This hub joins a V-belt pulley to a mower spindle's shaft and passes the 35 kN of the shaft's nut to the bearing stack. From the stack's end face, which is flat to 26.5 mm across, the shaft has a 19.99 mm journal to 25.5 mm, a 16.8 mm hexagon from 26 to 38.4 mm, and a 5/8-18 thread from 43.7 mm on; the pulley's two painted webs of soft sheet, 2 mm each with a 24 mm hole, fill the space from 40 to 44 mm and mustn't carry the nut's load. Torque reaches 43 N m either way and belt pull 600 N, outdoors, at 200,000 units a year.

The nut's load needs a steel path past the painted webs, so the hub runs right through them. It is turned from thick S355 tube, 26.9 mm outside, and zinc plated. A 0.4 mm chamfer leaves it an end face 26.1 mm across, within the flat of the stack.

A 20.04 mm bore, 27 mm deep, centres the pulley on the journal within 0.025 mm. The rest is a broached 17 mm hexagon, which engages the shaft over 11.4 mm and drives both ways.

The webs sit against a shoulder on a knurled spigot, 24.05 mm in a 24 mm hole. A thin lip is rolled over behind them to 26.9 mm across and 0.9 mm thick. Orbital riveting forms it a little at a time, which spares the hub from the force of a flat punch.

Inside the lip, a turned seat 22.4 mm across stands 0.2 mm proud. The nut touches only this: 35,000 / 144 = 243 MPa against 355.

The part in FreeCAD (millimetres):

```python
"""Spacer. The nut's seat stands proud of the rolled lip, so the hub carries the nut's load past the painted webs.

Heights count from the shoulder that the webs sit against: the bearing stack's end face is at z = 40, the nut's seat at z = -5.1.
"""

import math

import FreeCAD as App
import Part
from FreeCAD import Vector

PULLEY_T = 2
HUB_HOLE_D = 24
SPACER_D, SPACER_L, BREAK = 26.9, 40, 0.4  # DN20 tube
PILOT_D, PILOT_L = 20.04, 27  # centres the pulley on the ground journal
HEX_AF = 17  # the rest of the bore drives the shaft
SPIGOT_D, SPIGOT_L = HUB_HOLE_D + 0.05, 2 * PULLEY_T  # knurled and pressed through both webs
NUT_SEAT_D, NUT_SEAT_H = 22.4, 1.1  # the spigot's turned end, proud of the webs
STAKE_H = 0.9  # a thin lip round that seat, rolled over the web by orbital riveting

DOWN = Vector(0, 0, -1)

hub = Part.makeCylinder(SPACER_D / 2, SPACER_L)
hub = hub.makeChamfer(BREAK, [e for e in hub.Edges if e.BoundBox.ZMin > SPACER_L / 2])
spigot = Part.makeCylinder(SPIGOT_D / 2, SPIGOT_L, Vector(0, 0, 0), DOWN)
nut_seat = Part.makeCylinder(NUT_SEAT_D / 2, SPIGOT_L + NUT_SEAT_H, Vector(0, 0, 0), DOWN)
lip = Part.makeCylinder(SPACER_D / 2, STAKE_H, Vector(0, 0, -SPIGOT_L), DOWN)

pilot = Part.makeCylinder(PILOT_D / 2, PILOT_L, Vector(0, 0, SPACER_L - PILOT_L))
countersink = Part.makeCone(PILOT_D / 2, PILOT_D / 2 + BREAK, BREAK, Vector(0, 0, SPACER_L - BREAK))

hex_r = HEX_AF / 2 / math.cos(math.pi / 6)
corners = [
    Vector(hex_r * math.cos(i * math.pi / 3), hex_r * math.sin(i * math.pi / 3), -SPACER_L)
    for i in range(6)
]
hexagon = Part.Face(Part.makePolygon(corners + corners[:1])).extrude(Vector(0, 0, 2 * SPACER_L))

spacer = hub.multiFuse([spigot, nut_seat, lip])
spacer = spacer.cut(pilot).cut(countersink).cut(hexagon).removeSplitter()

result = spacer
Part.show(result)
```
